Twelve of these per aircraft, 1,200 a year: the fixed half of the hinges for ailerons and tail surfaces.

Measure from the hinge's axis. A plywood web, 3 mm thick, stands upright with its middle 30 mm ahead; your part is bonded into it, and we can slot the web as you need. At the axis it holds a plastic bush, 10 mm outside and pressed into an H7 bore, with a 15 mm flange 1 mm thick on one side, in which the surface's tube turns. The surface has a slot in its nose, 9 mm wide, for your part and the flange, and swings 25° each way.

The servo's rod can pull or push with 192 N at the surface's end, which puts about 220 N on the nearest hinge, fore and aft. Air loads add 30 N up or down.

The arm is a flat profile, so it is laser-cut from 5 mm 7075-T6. A laser can't hold the 0.015 mm that H7 allows the bush's bore, so that is cut at 9.7 mm and reamed to 10 H7. With the bush's 1 mm flange it takes 6 of the 9 mm in the slot.

A 15 mm eye matches the flange and leaves 2.5 mm of metal round the 10 mm bore. The neck is only 7 mm high, to stay clear of the swinging nose. At the web, 30 N x 28.5 mm bends it with 0.86 N m, or 21 MPa.

The fore-and-aft load settles the root. The neck passes through the web and 3 mm beyond. Behind the web it widens to a 16 mm shoulder, which bears on the plywood when the load acts forwards. When it acts aft, glue on the shoulder and in the slot, some 117 mm² in all, carries 220 N at 1.9 MPa.

The model, in build123d:

```python
"""Hinge arm, drawn lying flat: the hinge's axis is z, the web lies toward -x, and y is up."""

from build123d import *

PLY = 3
HINGE_T = 5
HINGE_BORE = 10
HINGE_WEB = 30
HINGE_NECK = 7


def plate(sketch, thickness):
    """A flat piece about its middle plane."""
    with BuildPart() as piece:
        extrude(sketch.moved(Pos(0, 0, -thickness / 2)), amount=thickness, dir=Z)
    return piece.part


def holes(places, d):
    with Locations(*places):
        Circle(d / 2, mode=Mode.SUBTRACT)


def notch(x, y, radius=0, mode=Mode.SUBTRACT):
    """A rectangle between the given limits, cut from the sketch unless mode says otherwise."""
    with Locations((sum(x) / 2, sum(y) / 2)):
        size = abs(x[1] - x[0]), abs(y[1] - y[0])
        return RectangleRounded(*size, radius, mode=mode) if radius else Rectangle(*size, mode=mode)


Z = Vector(0, 0, 1)

back = PLY / 2 - HINGE_WEB
with BuildSketch() as arm:
    Circle(7.5)
    notch((back - PLY - 3, 0), (-HINGE_NECK / 2, HINGE_NECK / 2), mode=Mode.ADD)
    Polygon((back, 8), (back, -8), (back + 3, -8), (back + 10, -HINGE_NECK / 2), (back + 10, HINGE_NECK / 2), (back + 3, 8), align=None)
    holes([(0, 0)], HINGE_BORE)

result = plate(arm.sketch, HINGE_T)
```
